A spilled drink must not run out of the robot's goods bay into the door drive below. Design the barrier across the bay's mouth.

Take the robot's vertical axis as datum, front at −y, and z from the bay's level floor. The bay is an ABS liner, 260 mm wide inside at its back wall (y = 122), widening by 1° a side toward the front, with 29 mm corner radii. Its mouth is trimmed to a 193 mm radius about the axis. Just outside, a curved door turns; its inner face comes as close as radius 196.

Half a litre must stay in while the robot brakes steadily at 1.5 m/s². Guests lift bags up to 180 mm high over the barrier, and the roof at the mouth is 243 mm up. Hands will brush against it. 3,000 a year.

Braking at 1.5 m/s² tilts the liquid's surface by 1.5 / 9.81 = 0.153. A dam 32 mm high then holds a wedge 32 / 0.153 = 209 mm long. Across the mouth, and allowing for the curved front, that makes about 0.7 litre. Above it 211 mm stay free for the 180 mm bag.

The dam follows the door: its outside has a 192 mm radius, 4 mm inside the door's closest face. At the top a 3 mm lip turns inward to radius 182, to send a wave back. The top corners have 1 mm chamfers for the hands that pass.

It is moulded in ABS, the liner's own material, so that solvent cement makes a tight joint. Its foot and ends are cut to the liner's inner surface, corner radii included. The wall is 3 mm and leans 1.5°, which also releases it from the mould. A moulding separate from the liner avoids an undercut behind the lip.

The model, in CadQuery:

```python
"""Bay sill. Cemented across the liner's mouth: half a litre of a spilled drink stays behind it in a stop at 1.5 m/s2, and its lip turns the wave back.
Here z counts from the ground the robot stands on: the bay's floor lies at z = 601.95."""

import math
import cadquery as cq

WALL = 3  # moulded shells
FLOOR_T = 9.53  # 3/8 inch
DECK = 3.04  # 11 gauge
DRAFT = 1
CASTER_H, PILLAR_L, SPACER_L, POST_L = 95, 104.3, 36, 315
FLOOR_TOP = CASTER_H + FLOOR_T
BASE_DECK_Z = FLOOR_TOP + PILLAR_L
BASE_DECK_TOP = BASE_DECK_Z + DECK
UPPER_DECK_Z = BASE_DECK_TOP + SPACER_L
UPPER_DECK_TOP = UPPER_DECK_Z + DECK
SHELF_Z = UPPER_DECK_TOP + POST_L
SHELF_TOP = SHELF_Z + DECK
DOOR_HALF = 49
BAY_W = 266
BAY_Z = SHELF_TOP + 30
BAY_H = 240
BAY_BACK = 125
BAY_CORNER = 32
BAY_SILL_R, BAY_SILL_H, BAY_SILL_LIP = 192, 32, 10


def tan(degrees):
    return math.tan(math.radians(degrees))


FAR = 320  # past every face of the robot


def bay(inset=0):
    """The bay as a tub that opens forward: a level floor, and the draft of floor and roof both on the roof."""
    tub = cq.Workplane("XZ")
    for y in (BAY_BACK - inset, -FAR):
        flare = 2 * (BAY_BACK - y) * tan(DRAFT)
        width, height = BAY_W + flare - 2 * inset, BAY_H + flare - 2 * inset
        upright = cq.Workplane("XZ", origin=(0, y, BAY_Z + inset + height / 2))
        tub = tub.copyWorkplane(upright).rect(width, height)
    return tub.loft(ruled=True).edges("not <Y").fillet(BAY_CORNER - inset)


foot, top, lean = BAY_Z + WALL - 1, BAY_Z + WALL + BAY_SILL_H, BAY_SILL_H * tan(1.5)
brow, lip = BAY_SILL_R - lean, BAY_SILL_R - BAY_SILL_LIP
sill = (
    cq.Workplane("XZ")
    .polyline(
        [
            (BAY_SILL_R - WALL, foot),
            (BAY_SILL_R, foot),
            (brow + lean / (top - foot), top - 1),
            (brow - 1, top),
            (lip + 1, top),
            (lip, top - 1),
            (lip, top - WALL),
            (brow - WALL, top - WALL),
        ]
    )
    .close()
    .revolve(2 * DOOR_HALF, (0, 0), (0, 1))
    .rotate((0, 0, 0), (0, 0, 1), -90 - DOOR_HALF)
    .intersect(bay(WALL))
)

result = sill
```
